Inside a toy's gear motor, one double gear takes the drive from the worm to the next spur gear. It turns freely on a fixed 2 mm steel pin, along z.

The worm is acetal, single-start, module 0.5, with a 5 mm pitch diameter. Its axis crosses at right angles, 8.5 mm from the pin, at z = 0. The driven gear is acetal too: 30 teeth, module 0.5, profile shift -0.3, 10 mm from the pin, from z -7.1 to -3.6. Fixed faces at z 1.8 and -7.8 limit the end float.

The ratios are 24 : 1 at the worm and 3 : 1 at the next gear. It runs at about 420 rpm, greased, and passes on 12.5 mN m at most. Each robot has four, so 200,000 a year.

The ratios fix 24 teeth toward the worm and 10 toward the next gear, both at module 0.5. At this volume both are injection moulded in one piece. The material is PA6, since both mates are acetal and unlike plastics wear less on each other.

The wheel's teeth are straight, although the worm has a 5.7 degree lead. Contact is smaller that way, but the gear leaves the mould in a plain pull. Tooth load there is only 12.5 / 6 = 2 N. The wheel is 3 mm wide, centred on the worm.

The pinion is 6.1 mm long and covers the next gear's whole face. Its load is 12.5 / 2.5 = 5 N. A profile shift of 0.3 reduces undercut on its ten teeth and leaves 1 mm of material between root and bore.

The bore is 2.14 mm, with a lead-in at the wheel's end for the pin. Overall length is 9.1 mm, which leaves 0.5 mm of float.

The model, in CadQuery:

```python
"""Worm wheel."""

import math
import cadquery as cq

FINE = 0.5
PRESSURE = math.radians(20)
SHIFT = 0.3  # on pinions; their wheels have as much less
WORM_WHEEL_Z = 24
FINE_PINION_Z = 10


def involute(plan, module, teeth, shift=0):
    """A gear's outline, with a tooth on +x and a quarter of a module of backlash to the pair."""
    pitch = module * teeth / 2
    base, tip, root = pitch * math.cos(PRESSURE), pitch + module * (0.9 + shift), pitch - module * (1.15 - shift)
    low = max(base, root)
    middle = (low + tip) / 2

    def flank(r, tooth, side):
        roll = math.acos(min(base / r, 1))
        half = (math.pi / 2 + 2 * shift * math.tan(PRESSURE) - 0.12) / teeth + math.tan(PRESSURE) - PRESSURE - math.tan(roll) + roll
        angle = 2 * math.pi * tooth / teeth + side * half
        return r * math.cos(angle), r * math.sin(angle)

    outline = plan.moveTo(*flank(root, 0, -1))
    for k in range(teeth):
        outline = (
            outline.threePointArc(flank(middle, k, -1), flank(tip, k, -1))
            .lineTo(*flank(tip, k, 1))
            .threePointArc(flank(middle, k, 1), flank(root, k, 1))
        )
        if k < teeth - 1:
            outline = outline.lineTo(*flank(root, k + 1, -1))
    return outline.close()


def toothed(module, teeth, shift, z0, z1):
    plan = cq.Workplane("XY", origin=(0, 0, z0))
    return involute(plan, module, teeth, shift).extrude(z1 - z0)


gear = (
    toothed(FINE, WORM_WHEEL_Z, 0, -1.5, 1.5)
    .union(toothed(FINE, FINE_PINION_Z, SHIFT, -7.6, -1.5))
    .faces(">Z")
    .workplane(origin=(0, 0, 1.5))
    .cskHole(2.14, 2.14 + 2 * 0.3, 90)
)

result = gear
```
